Design the screw by which a knob moves a wafer slide ±5 mm, 1 mm per turn; the same screw should serve both axes of the machine. Take the seat of its bearing barrel as zero, positive toward the knob. The barrel has an 8 mm bore from -16 to 20, then opens to 15 mm, and a gear case closes it at 24. The gear's output has a 5 mm bore from 24 to 35, with a flat 2 mm off the axis from 27 on. The M6 x 1 nut lies between -69.5 and -56 on one axis and between -49.5 and -36 on the other, at mid-travel. Behind it a 6.8 mm hole ends no nearer than -79. A spring pulls the slide away from the knob with 12 to 22 N. A pin stops the slide at both ends of its travel, and the knob, 62 mm across, can be turned hard against it. Yearly need: 60, for clean rooms.

With 5 mm of travel each way the two nuts sweep from -31 to -74.5. One thread from -30 to -76 covers both, and its end stays 3 mm short of the hole's bottom, so a single part does for both axes.

The spring always pulls inward, so one collar is enough to hold the screw axially. It is 12 mm across and 3.95 thick, sits on the barrel's shoulder at 20 and has 0.05 mm of play under the gear case. The journal is 7.95 mm and fills the whole 36 mm of the barrel's bore, which keeps the long thread in line. An undercut 2 mm wide lets the threading tool run out. The 4.97 mm end leaves room for retaining compound, and its flat carries the torque.

The spring's 22 N hardly matter for strength; a hand that turns the knob on against the stop does. I reckon with 3 N m. Beside the flat of the 4.97 mm end that makes 167 MPa of shear, or an equivalent stress of 290 MPa. I choose 303 stainless because it turns cleanly and needs no coat in a clean room, but it must be cold-drawn bar, which yields at about 400 MPa: annealed bar yields at about 240, and the end would twist. The thread is cut close to the collet, then journal and collar are turned against the tailstock, since the part is 110 mm long and slender.

The model, in CadQuery:

```python
"""Feed screw. The slide's spring draws its collar onto the barrel's shoulder."""

import cadquery as cq

RUN = 0.05  # play of a running fit, off the shaft
BOND = 0.03
DRIVE_FLAT = 2
PITCH = 1

thread_r = 6 / 2
journal_r = (8 - RUN) / 2
collar_r = 12 / 2
drive_r = (5 - BOND) / 2
relief_r = thread_r - 0.7 * PITCH

# A half section of corners (r, z), turned about z.
part = (
    cq.Workplane("XZ")
    .polyline([
        (0, -76),
        (thread_r - 0.7, -76),
        (thread_r, -76 + 0.7),
        # The undercut of the outside thread, at the shoulder
        (thread_r, -28 - 2 * PITCH),
        (relief_r, -28 - 2 * PITCH),
        (relief_r, -28),
        (journal_r, -28),
        (journal_r, 20),
        (collar_r, 20),
        (collar_r, 24 - RUN),
        (drive_r, 24 - RUN),
        (drive_r, 34 - 0.5),
        (drive_r - 0.5, 34),
        (0, 34),
    ])
    .close()
    .revolve(360, (0, 0), (0, 1))
)

drive_cut = cq.Workplane("XY", origin=(0, DRIVE_FLAT, 26)).box(
    6, 3 - DRIVE_FLAT, 34 - 26, centered=(True, False, False)
)

result = part.cut(drive_cut)
```
